Please design the bearing carrier for the tilt axis of a bench welding turntable. One sits on the outside of each steel side plate, so we need 600 a year.

Take the plate's outer face as datum. The plate is 4 mm thick with a 48 mm hole on the axis and four M4 threads at ±22 mm across and up. Your part carries a flanged sintered bush of 38 mm outside diameter. The bush's 46 × 4 mm flange bears against you on a plane level with the plate's inner face, and its body runs 16 mm outward from there. A 30 mm journal turns in it through 90 degrees, by hand.

Worst radial load is 1,200 N in any direction. On one side a 50 mm dial turns with the journal, its back 12.5 mm out from the datum, and it needs a fixed mark to be read against. Both sides should use the same part. Expect spatter and grinding dust.

The load is small, 1,200 N / (30 × 20 mm) = 2 MPa on the bush, so what matters is holding the bush square and in line. Everything that does this is round, so I turn the part from free-cutting steel.

A 47.98 mm spigot, 4 mm long, fills the plate's hole and carries the radial load, so the screws only clamp. The body is 76 mm across and 12 mm thick. With the spigot that gives a 16 mm bore, the full length of the bush's body, and the spigot's end face backs the bush flange. The bore is 38 mm, and the bush is sold slightly over size for pressing in.

Four M4 cap screws sit in counterbores 4.5 mm deep, so their heads lie below the face. The counterbores start 27 mm from the axis, outside the dial, which leaves the screws in reach. The mark is a groove 1 mm wide and 0.3 mm deep, starting just beyond the dial's edge.

The part in CadQuery (millimetres):

```python
"""Pivot flange."""

import cadquery as cq

LEAD_IN = 0.5  # chamfer on bores, spigots and shaft ends
SLIP = 0.02  # play of a keyed or piloted fit, off the shaft
SIDE_T = 4
PIVOT_BUSH = 38
PIVOT_D, PIVOT_T, PIVOT_PILOT = 76, 12, 48
PIVOT_HOLES = [(x * 22, y * 22) for x in (-1, 1) for y in (-1, 1)]
PIVOT_SINK_D, PIVOT_SINK = 8, 4.5
INDEX_FROM, INDEX_TO, INDEX_DEPTH = 26, 33, 0.3  # the mark that the dial is read against
METRIC = {3: (0.5, 3.4, 5.5, 2.5, 5.5, 2.4, 3.2, 7, 0.5), 4: (0.7, 4.5, 7, 3, 7, 3.2, 4.3, 9, 0.8), 5: (0.8, 5.5, 8.5, 4, 8, 4.7, 5.3, 10, 1),
          6: (1, 6.6, 10, 5, 10, 5.2, 6.4, 12, 1.6), 8: (1.25, 9, 13, 6, 13, 6.8, 8.4, 16, 1.6), 10: (1.5, 11, 16, 8, 16, 8.4, 10.5, 20, 2)}
CLEAR = {d: row[1] for d, row in METRIC.items()}


def turned(profile):
    """A solid of revolution about z, from (diameter, z) corners."""
    return cq.Workplane("XZ").polyline([(d / 2, z) for d, z in profile]).close().revolve(360, (0, 0, 0), (0, 1, 0))


def shaft_end(d, z, way):
    """Two corners that chamfer a shaft's end at z; way is +1 at the top."""
    return [(d, z - way * LEAD_IN), (d - 2 * LEAD_IN, z)][::way]


def bore_mouth(d, z, way):
    """Two corners that chamfer a bore's mouth at z, in the order in which a profile runs down the bore."""
    return [(d + 2 * LEAD_IN, z), (d, z - way * LEAD_IN)][::way]


PIVOT_PROFILE = [*shaft_end(PIVOT_PILOT - SLIP, -SIDE_T, -1), (PIVOT_PILOT - SLIP, 0), *shaft_end(PIVOT_D, 0, -1), *shaft_end(PIVOT_D, PIVOT_T, 1),
                 *bore_mouth(PIVOT_BUSH, PIVOT_T, 1), *bore_mouth(PIVOT_BUSH, -SIDE_T, -1)]

result = (
    turned(PIVOT_PROFILE)
    .faces(">Z").workplane(origin=(0, 0, PIVOT_T))
    .pushPoints(PIVOT_HOLES)
    .cboreHole(CLEAR[4], PIVOT_SINK_D, PIVOT_SINK)
    .faces(">Z").workplane(origin=(0, 0, PIVOT_T))
    .center(0, (INDEX_FROM + INDEX_TO) / 2)
    .slot2D(INDEX_TO - INDEX_FROM + 1, 1, 90)
    .cutBlind(-INDEX_DEPTH)
)
```
